We need a closed cap over the encoder of a servo motor, proof against coolant jets and at up to 100 °C. Measure from its mouth, z rearward, y up, in mm.

- End plate: spigot 53.97 across and 3.3 long, with a 1 mm O-ring for a 54 bore.
- Four M3 screws with 5.6 washers at radius 31.5, at 32° and every 90°, driven from behind. At 58° and every 90° the tips of other M3 screws stand out 1.5.
- Inside: a board 50 across up to z 22.5, and loose wires up to z 33.
- On top: a lead of 6 mm enters at z 12, sealed by a 5.5 x 1.5 O-ring. A cover 27 x 21, centred at z 16.5, is held by M2 screws at x ±8, z 10.5.
- M5 heads, 8.5 across, pass outside on a 70 circle at 45°.

Room: 60 square and 50 long. Quantity: 20,000 a year.

A thin, deep, sealed shell in this number suits die casting, in A380. After painting, only the mouth, the lead's seal and the screw holes are machined.

The cap is 37 long with a 2.5 end wall, which puts the ceiling at 34.5, behind the wires. The room starts 53 across and narrows by 1.7° a side, and still clears the board by 0.9.

The body is round with four flats; the top one seats the lead's cover. Eight flutes let a key reach the screws, and leave 1.8 of wall. The 3.6 flange has relieved corners for the M5 heads. Four blind holes, 2.2 deep, take the screw tips and so clock the cap.

The lead's O-ring sits in a counterbore of 8.4. Between it and the jacket are 1.2 mm for a 1.5 cord: a squeeze of a fifth that needs no force from the cover. The M2 threads end blind, 3 deep, to keep water out.

The model, in build123d:

```python
"""Encoder cap."""

from math import cos, hypot, radians, sin, tan
from build123d import *

FRAME = 60
FLANGE_T = 7
HALF = FRAME / 2
TIE_R, TIE_ANGLE, CAP_SCREW_ANGLE = 31.5, 58, 32  # tie screws in four of the eight lobes, cap screws in the others
M3_CLEAR = 3.4
LEAD_IN = 0.4
HOUSING_L = 84.5
LOBE, LOBE_R, RELIEF_R = 20.3, 2.3, 4.4  # the corner reliefs clear an M5 socket head
REAR_AT = FLANGE_T + HOUSING_L
RIM_T = 5.5
CAP_AT = REAR_AT + RIM_T
CAP_L, CAP_FLANGE_T, CAP_DRAFT, CAP_EDGE_R = 37, 3.6, 1, 0.4
CAP_R, CAP_FLAT_W, CAP_SIDE_R, CAP_TOP_R = 30, 27.2, 2, 1.2
CAP_BORE, CAP_BORE_DEEP, CAP_ROOM_D, CAP_ROOM_DRAFT, CAP_END_T = 54, 3.5, 53, 1.7, 2.5
TIE_RELIEF_DEEP, CAP_THREAD = 2.2, 3
LEAD_GLAND = (8.4, 2.2)
LEAD_PLAY = 0.2
ENCODER_COVER_AT = 113.5
ENCODER_SCREWS = [(-8, -6), (8, -6)]
ENCODER_LEAD_Y = -4.5
ENCODER_LEAD_D = 6


def polar(r, angle):
    return r * cos(radians(angle)), r * sin(radians(angle))


def slope(angle):
    return tan(radians(angle))


def quarters(r, angle):
    return [polar(r, angle + 90 * k) for k in range(4)]


def outline(points, plane=Plane.XY):
    with BuildSketch(plane) as sketch:
        with BuildLine():
            Polyline(*points, close=True)
        make_face()
    return sketch.sketch


def half_section(points):
    """Half of a round piece, as (radius, z), for a revolve."""
    return outline(points, Plane.XZ)


def edges_at(builder, z):
    return [edge for edge in builder.edges() if all(abs((edge @ t).Z - z) < 0.001 for t in (0, 0.5))]


def lobed():
    """The frame's square with its four corners relieved."""
    with BuildSketch() as sketch:
        Rectangle(FRAME, 2 * LOBE)
        Rectangle(2 * LOBE, FRAME)
        fillet([v for v in sketch.vertices() if abs(abs(v.X) - abs(v.Y)) < 0.01], RELIEF_R)
        fillet([v for v in sketch.vertices() if max(abs(v.X), abs(v.Y)) > HALF - 0.01], LOBE_R)
    return sketch.sketch


def drafted(sketch, height, angle):
    """The sketch raised from z = 0, its sides leaning in."""
    with BuildPart() as prism:
        extrude(sketch, amount=height)
        draft([f for f in prism.faces() if abs(f.normal_at().Z) < 0.5], Plane.XY, angle)
    return prism.part


def cap_seat():
    """The cap's top flat under the middle of the encoder cover, in the cap's coordinates."""
    z = ENCODER_COVER_AT - CAP_AT
    return Plane((0, HALF - z * slope(CAP_DRAFT), z), x_dir=(-1, 0, 0), z_dir=(0, 1, slope(CAP_DRAFT)))


def cap_profile():
    """Round body with four flats; eight flutes let a key reach the screws."""
    flute = 2 * polar(TIE_R, TIE_ANGLE)[0] - CAP_FLAT_W
    with BuildSketch() as profile:
        Circle(CAP_R - 0.01)
        Rectangle(FRAME, CAP_FLAT_W)
        Rectangle(CAP_FLAT_W, FRAME)
        with PolarLocations(0, 4):
            with Locations([Pos(polar(TIE_R, side * CAP_SCREW_ANGLE)) * Pos(flute / 2, 0) for side in (-1, 1)]):
                SlotCenterToCenter(flute, flute, mode=Mode.SUBTRACT)
        corners = profile.vertices()
        blends = [v for v in corners if abs(hypot(v.X, v.Y) - CAP_R) < 0.05 and min(abs(v.X), abs(v.Y)) > CAP_FLAT_W / 2 + 1]
        fillet(blends, CAP_SIDE_R)
        fillet([v for v in profile.vertices() if v.Y > HALF - 0.01], CAP_TOP_R)
        fillet([v for v in profile.vertices() if abs(v.X) > HALF - 0.01 or v.Y < 0.01 - HALF], CAP_SIDE_R)
    return profile.sketch


def cap_shell():
    """The cap without its holes."""
    bore, room, ceiling = CAP_BORE / 2, CAP_ROOM_D / 2, CAP_L - CAP_END_T
    with BuildPart() as shell:
        add(drafted(lobed(), CAP_FLANGE_T, CAP_DRAFT))
        fillet(edges_at(shell, CAP_FLANGE_T), CAP_EDGE_R)
        add(drafted(cap_profile(), CAP_L, CAP_DRAFT))
        revolve(half_section([(0, 0), (bore + LEAD_IN, 0), (bore, LEAD_IN), (bore, CAP_BORE_DEEP), (room, CAP_BORE_DEEP),
                         (room - (ceiling - CAP_BORE_DEEP) * slope(CAP_ROOM_DRAFT), ceiling), (0, ceiling)]), Axis.Z, mode=Mode.SUBTRACT)
        fillet(shell.edges().filter_by(GeomType.CIRCLE).filter_by_position(Axis.Z, ceiling - 0.01, ceiling + 0.01), 1.5)
        fillet(shell.edges().group_by(Axis.Z)[-1], CAP_EDGE_R)
    return shell.part


with BuildPart() as cap:
    add(cap_shell())
    with BuildSketch():
        with Locations(quarters(TIE_R, CAP_SCREW_ANGLE)):
            Circle(M3_CLEAR / 2)
    extrude(amount=CAP_FLANGE_T, mode=Mode.SUBTRACT)
    with BuildSketch():
        with Locations(quarters(TIE_R, TIE_ANGLE)):
            Circle(M3_CLEAR / 2)  # the tips of the tie screws stand in these and clock the cap
    extrude(amount=TIE_RELIEF_DEEP, mode=Mode.SUBTRACT)
    with Locations(cap_seat().location * Pos(0, ENCODER_LEAD_Y)):
        CounterBoreHole(ENCODER_LEAD_D / 2 + LEAD_PLAY, LEAD_GLAND[0] / 2, LEAD_GLAND[1], HALF / 5)
    with BuildSketch(cap_seat()):
        with Locations(ENCODER_SCREWS):
            Circle(2 / 2)  # M2, blind
    extrude(amount=-CAP_THREAD, mode=Mode.SUBTRACT)

result = cap.part
```
